A fingertip grip is wanted for the end of the record player's arm-lift lever. The lever is a bare stainless wire, 2.5 mm thick, whose last 20 mm are straight.

Fingers need at least 20 mm to hold, and the grip should reach at least 15 mm beyond the wire's end so that the lever can be found without looking. It must not pull off or turn in daily use, and should match the black controls around it. The works would like a mould without side cores. Allow for a careless push of 20 N sideways at the very tip. Quantity: 50,000 a year.

This is a small black ABS cap, moulded with a plain core pin and glued on. It is 26 mm long. The wire enters 9 mm, so the grip reaches 17 mm past its end.

The bore is 22 mm deep, much deeper than the wire needs, because a solid tip would sink as it cooled. It tapers from 2.7 mm at the mouth to 2.3 mm, which lets the core out. At 9 mm deep it is still about 2.55 mm, so the wire fits closely where it ends and there is room for glue at the mouth.

Outside, the grip swells from 4.7 to 5.2 mm toward the tip. This gives draft, and the fingers don't slip off. The tip's edge is bevelled.

The worst place is at the wire's end, where 20 N × 17 mm bends the hollow section at about 32 MPa. ABS bears that, with a modest margin.

The model, in OpenSCAD:

```openscad
// Cue grip.

$fn = 96;

CUE_WIRE = 2.5;
GRIP_L = 26;

r = CUE_WIRE / 2;

rotate_extrude()
    polygon([
        [r + 0.11, 0],
        [2.35, 0],
        [2.6, GRIP_L - 0.4],
        [2.2, GRIP_L],
        [0, GRIP_L],
        [0, GRIP_L - 4],
        [r - 0.1, GRIP_L - 4],
    ]);
```
